- Base of a shielded network jack. It holds and earths the plug, clips into a panel and carries two hinged wings.
- Positions in mm: x back from the port's face; y, z from the axis.
- Plug: IEC 60603-7 port, 11.9 (z) x 6.8 (y), catch at x 2.4, stops at 8.5, nose room to 10.9.
- Panel: keystone nose 14.5 x 16, panel 1.5 to 1.6 thick, opening 19.3 to 19.7. Another part latches the -y side with two legs, 5.3 apart from x 13.4 back and 10.6 over both.
- Insert from the rear: 14.1 (y) x 12.9, seated at x 10.9. Its 5 wide snap arms catch at x 13.95, z ±7.65. Its contact tray reaches x 0.9, y -7.05, z ±4.4.
- Two shield springs, 2.3 wide with barbed feet 2.76 wide, lie at z ±6.5.
- Wing pins: 1.65 tapering to 1.45, axes x 14.9, y ±8.9, |z| 5.7 to 7.45.
- Loads: 40 N rearward per pin; plug pulls 75 N forward.
- 500,000 a year, indoors.

Shielding, pin loads and a detailed port in one piece point to die-cast zinc, nickel plated. Cores from front and rear meet inside the port, so the plug's catch gets square shoulders at 2.4 mm. They are 2.4 mm thick and 1.9 high: 75 N on one alone is 16 MPa in shear.

The fixed hook stands 1.7 mm in front of the panel stops, which leaves 0.1 to 0.2 mm of play on the panel. The shoulder beside it is lower at its face, so the jack can tilt in.

The pins are fixed to the wings and can't be threaded through closed eyes. Each of the four knuckles is therefore a hook, open at the front, with solid metal behind the pin where the 40 N bears. Its lip is cast 18 degrees open, turned about x 15.5, y ±10, and staked down afterwards. Staked, it leaves a mouth of 1.37 mm that the pin, 1.45 mm at its thin end, can't pass, so a knuckle cast that way would never take the wings. The model draws all four lips raised. That opens the mouth to 1.76 mm, for a pin that is 1.62 mm at the knuckle's outer face. The wings' ears, 1.3 mm in radius about the pins, pass over the side pads on the way in. Pin and ear take up 2.11 mm between lip and pad, which is all that a pad bevelled from x 13.5 would leave. The bevel therefore starts at x 13 and leaves 2.30 mm. The 1.8 mm eye leaves room for plating.

Windows in the side pads catch the insert's arms on a face at x 14.2. The front wall is 0.8 mm thick, with a sloping sill behind it that guards the contacts.

The model, in CadQuery:

```python
"""Body."""

from math import radians, tan
import cadquery as cq

DRAFT = 0.6
CORE_DRAFT = 1.0
EDGE_R, ROOT_R = 0.25, 0.4
HALF_W = 8.3
NOSE_Y, NOSE_Z = 8.0, 7.25
PAD_X, BODY_END = 9.8, 16.1
PAD_BEVEL_X, PAD_END_Y = 13.0, 6.5  # the bevel lets the wings' ears pass while their pins go in under the lips
WINDOW_Y, WINDOW_X0, WINDOW_X1, WINDOW_Z = 2.5, 12.8, 14.2, 7.3
BEAD_X, BEAD_W, BEAD_H, BEAD_Z = 12.8, 0.8, 0.55, 7.15
PANEL_X = 8.1  # keystone: the hook stands 1.7 before the pads, for a panel of 1.5 to 1.6
HOOK_X, HOOK_H, HOOK_Z, HOOK_LEAD = 5.5, 1.2, 4.0, 0.3
SHOULDER_X, SHOULDER_H = 11.6, 0.8  # low at its face, so that the jack can tilt in the panel
PORT_Y, PORT_Z = 3.4, 5.95
STEP_Y, STEP_Z, KEY_Y, KEY_Z = 5.0, 3.15, 6.9, 2.03
CATCH_X, PLUG_STOP_X, SEAT_X = 2.4, 8.5, 10.9
BAY_X, BAY_Z, SILL = 0.8, 4.6, 0.8
ROOM_Y, ROOM_Z = 7.1, 6.5
GROOVE_Y = 1.35
CORE_OUT_X, CORE_OUT_Y, CORE_OUT_R = 4.5, 5.15, 0.95
PIVOT_X = 14.9
PIVOT_Y = 8.9
EYE_D = 1.8
GUSSET_Y = 4.0
SADDLE_Y = 8.2
KNUCKLE_X0, KNUCKLE_X1, KNUCKLE_Y, KNUCKLE_Z0, KNUCKLE_Z1 = 14.3, 17.9, 10.4, 5.5, 7.2
LIP_X, LIP_Y, LIP_RAISE = 15.5, 10.0, 18  # each knuckle's lip is cast open by these degrees, turned about this point
BLOCK_X, BLOCK_Y, BLOCK_Z, BLOCK_STEP, TONGUE_X, TONGUE_Z = 13.6, 9.65, 2.5, 0.4, 18.8, 1.1
BOARD_X = 12.4
SIDES = (1, -1)


def lean(length, angle=DRAFT):
    return length * tan(radians(angle))


def mirrored(half):
    """An outline from its half at v > 0."""
    return half + [(u, -v) for u, v in reversed(half)]


def corner(x, y, z=0):
    """Selects the upright edge whose middle is at the point."""
    return cq.selectors.NearestToPointSelector((x, y, z))


def raised(x, y):
    """Where a point of the staked lip lies in the casting, on the side at y > 0."""
    lip = cq.Plane.XY((LIP_X, LIP_Y, 0)).rotated((0, 0, -LIP_RAISE))
    return lip.toWorldCoords((x - LIP_X, y - LIP_Y)).toTuple()[:2]


def plug_room():
    """The RJ45 port, from the face to the plug's stops."""
    g = lean(PLUG_STOP_X)
    return (
        cq.Workplane("YZ")
        .rect(2 * (PORT_Y + g), 2 * (PORT_Z + g))
        .extrude(PLUG_STOP_X, taper=DRAFT)
        .edges("<<X[1]")
        .fillet(0.2)
    )


def arm_channels():
    """The way of the insert's arms; where it runs out under the pads, it opens the windows."""
    g = lean(BODY_END - WINDOW_X0, CORE_DRAFT)
    return (
        cq.Workplane("ZY", origin=(BODY_END, 0, 0))
        .rect(2 * (WINDOW_Z + g), 2 * (WINDOW_Y + g))
        .extrude(BODY_END - WINDOW_X0, taper=CORE_DRAFT)
    )


# Keystone nose, and side pads that stop against the panel
face = NOSE_Z - lean(PAD_X)
plan = (
    cq.Workplane("XY", origin=(0, 0, -HALF_W))
    .polyline(mirrored([(0, NOSE_Y), (PAD_BEVEL_X, NOSE_Y), (BODY_END, PAD_END_Y)]))
    .close()
    .extrude(2 * HALF_W)
    .edges("|Z")
    .edges("not <X")
    .fillet(0.5)
)
windows = (
    cq.Workplane("YZ", origin=(PAD_X, 0, 0))
    .center(0, HALF_W + NOSE_Z / 2)
    .rect(2 * WINDOW_Y, 2 * HALF_W - NOSE_Z)
    .extrude(WINDOW_X1 - PAD_X, taper=DRAFT)
    .mirror("XY", union=True)
)
body = (
    cq.Workplane("XZ", origin=(0, NOSE_Y, 0))
    .polyline(mirrored([(0, face), (PAD_X, NOSE_Z), (PAD_X, HALF_W - lean(BODY_END - PAD_X)), (BODY_END, HALF_W)]))
    .close()
    .extrude(2 * NOSE_Y)
    .intersect(plan)
    .cut(windows)
)
body = (
    body.edges()
    .filter(lambda e: e.Center().x < PAD_X - 1 or abs(e.Center().z) > HALF_W - 0.1)
    .fillet(EDGE_R)
)
board = cq.Workplane("YZ", origin=(BOARD_X, 0, 0)).rect(2 * NOSE_Y, 2 * KNUCKLE_Z1).extrude(BODY_END - BOARD_X)
body = body.union(board)

# Latch side: a bead, and the block and tongue between the latch's legs
bead = (
    cq.Workplane("XZ", origin=(0, -NOSE_Y, 0))
    .center(BEAD_X, 0)
    .rect(BEAD_W, 2 * BEAD_Z)
    .extrude(BEAD_H, taper=CORE_DRAFT)
    .edges("<<Y[1]")
    .fillet(0.3)
    .faces("<Y")
    .edges()
    .fillet(0.2)
)
step_x, step_y = BLOCK_X + BLOCK_STEP, BLOCK_STEP * 1.5 - BLOCK_Y
block = (
    cq.Workplane("XY", origin=(0, 0, -BLOCK_Z))
    .polyline([(BLOCK_X, -NOSE_Y), (BLOCK_X, step_y), (step_x, step_y), (step_x, -BLOCK_Y), (BODY_END, -BLOCK_Y), (BODY_END, -NOSE_Y)])
    .close()
    .extrude(2 * BLOCK_Z)
    .edges(corner(BLOCK_X, step_y))
    .fillet(0.3)
    .edges(corner(step_x, -BLOCK_Y))
    .fillet(0.5)
)
tongue = (
    cq.Workplane("YZ", origin=(BODY_END, 0, 0))
    .center(-(BLOCK_Y + NOSE_Y) / 2, 0)
    .rect(BLOCK_Y - NOSE_Y, 2 * TONGUE_Z)
    .extrude(TONGUE_X - BODY_END, taper=CORE_DRAFT)
)
body = body.union(bead).union(block).union(tongue)

# Hook side: fixed keystone hook, panel shoulder and an apron up to the wing
top = NOSE_Y + HOOK_H
hook = (
    cq.Workplane("XY", origin=(0, 0, -HOOK_Z))
    .polyline([(HOOK_X, NOSE_Y), (PANEL_X - 3 * HOOK_LEAD, top), (PANEL_X - HOOK_LEAD, top), (PANEL_X, top - HOOK_LEAD), (PANEL_X, NOSE_Y)])
    .close()
    .extrude(2 * HOOK_Z)
)
shoulder = (
    cq.Workplane("XY", origin=(0, 0, -HOOK_Z))
    .polyline([(PAD_X, NOSE_Y), (PAD_X, NOSE_Y + SHOULDER_H), (PAD_X + 2 * HOOK_LEAD, top), (SHOULDER_X, top), (SHOULDER_X, NOSE_Y)])
    .close()
    .extrude(2 * HOOK_Z)
    .edges(corner(SHOULDER_X, top))
    .fillet(0.3)
)
apron = (
    cq.Workplane("YZ", origin=(BODY_END, 0, 0))
    .center((ROOM_Y + NOSE_Y) / 2, 0)
    .rect(NOSE_Y - ROOM_Y, 2 * KNUCKLE_Z0)
    .extrude(TONGUE_X - BODY_END)
)
body = body.union(hook).union(shoulder).union(apron)

# Four hooked knuckles. The root behind each pin bears the termination load; the pin goes in from the front, between lip and saddle,
# and the lip, drawn here raised as it is cast, is then staked down
knuckle_z = (KNUCKLE_Z0 + KNUCKLE_Z1) / 2
knuckles = (
    cq.Workplane("XY", origin=(0, 0, KNUCKLE_Z0))
    .polyline([(BODY_END, GUSSET_Y), (BODY_END, NOSE_Y), (BLOCK_X, NOSE_Y), (BLOCK_X, SADDLE_Y), (PIVOT_X, SADDLE_Y), raised(KNUCKLE_X0, PIVOT_Y),
               raised(KNUCKLE_X0, KNUCKLE_Y), (LIP_X + lean(KNUCKLE_Y - LIP_Y, LIP_RAISE / 2), KNUCKLE_Y), (KNUCKLE_X1, KNUCKLE_Y), (KNUCKLE_X1, ROOM_Y)])
    .close()
    .extrude(KNUCKLE_Z1 - KNUCKLE_Z0)
    .edges(corner(BLOCK_X, SADDLE_Y, knuckle_z))
    .fillet(0.15)
    .edges(corner(*raised(KNUCKLE_X0, KNUCKLE_Y), knuckle_z))
    .fillet(0.3)
    .edges(corner(KNUCKLE_X1, KNUCKLE_Y, knuckle_z))
    .fillet(0.6)
    .mirror("XY", union=True)
    .mirror("XZ", union=True)
)
body = body.union(knuckles)
# The eyes, and the same arc turned up with each lip, so that staking closes it round the pin
for x, y in ((PIVOT_X, PIVOT_Y), raised(PIVOT_X, PIVOT_Y)):
    for z in (KNUCKLE_Z0, -KNUCKLE_Z1):
        eyes = (
            cq.Workplane("XY", origin=(0, 0, z))
            .pushPoints([(x, side * y) for side in SIDES])
            .circle(EYE_D / 2)
            .extrude(KNUCKLE_Z1 - KNUCKLE_Z0)
        )
        body = body.cut(eyes)

# Cored from the front: the RJ45 port as far as the plug's stops, and the steps for its latch
steps = (
    cq.Workplane("YZ")
    .polyline(mirrored([(0, STEP_Z), (STEP_Y, STEP_Z), (STEP_Y, KEY_Z), (KEY_Y, KEY_Z)]))
    .close()
    .extrude(CATCH_X)
)
body = body.cut(plug_room()).cut(steps)

# Cored from the rear: latch channel, bay for the contact tray with a sill that guards the contacts, spring grooves, heavy corners
g = lean(SEAT_X - CATCH_X, CORE_DRAFT)
latch_channel = (
    cq.Workplane("ZY", origin=(SEAT_X, 0, 0))
    .center(0, (KEY_Y + g) / 2)
    .rect(2 * (STEP_Z + g), KEY_Y + g)
    .extrude(SEAT_X - CATCH_X, taper=CORE_DRAFT)
    .edges("<<X[1]")
    .fillet(0.3)
)
sill = (
    cq.Workplane("XY", origin=(0, 0, -HALF_W))
    .polyline([(BAY_X, -PORT_Y), (BAY_X + SILL, -PORT_Y), (BAY_X, -PORT_Y - SILL)])
    .close()
    .extrude(2 * HALF_W)
)
bay = (
    cq.Workplane("ZY", origin=(SEAT_X, 0, 0))
    .center(0, -ROOM_Y / 2)
    .rect(2 * BAY_Z, ROOM_Y)
    .extrude(SEAT_X - BAY_X, taper=DRAFT)
    .edges("<<X[1]")
    .fillet(0.3)
    .cut(sill)
)
grooves = (
    cq.Workplane("ZY", origin=(SEAT_X, 0, 0))
    .rect(2 * ROOM_Z, 2 * GROOVE_Y)
    .extrude(SEAT_X - BAY_X, taper=DRAFT)
)
body = body.cut(latch_channel).cut(bay).cut(grooves)
for side in SIDES:
    core_out = cq.Solid.makeCone(
        CORE_OUT_R - lean(SEAT_X - CORE_OUT_X, 2),
        CORE_OUT_R,
        SEAT_X - CORE_OUT_X,
        pnt=cq.Vector(CORE_OUT_X, CORE_OUT_Y, side * CORE_OUT_Y),
        dir=cq.Vector(1, 0, 0),
    )
    body = body.cut(cq.Workplane(obj=core_out))

# Room for the insert, which seats on its floor, and the channels that open the windows
g = lean(TONGUE_X - SEAT_X, CORE_DRAFT)
insert_room = (
    cq.Workplane("ZY", origin=(TONGUE_X, 0, 0))
    .rect(2 * (ROOM_Z + g), 2 * (ROOM_Y + g))
    .extrude(TONGUE_X - SEAT_X, taper=CORE_DRAFT)
    .edges("<<X[1]")
    .fillet(ROOT_R)
)
body = body.cut(insert_room).cut(arm_channels())

result = body
```
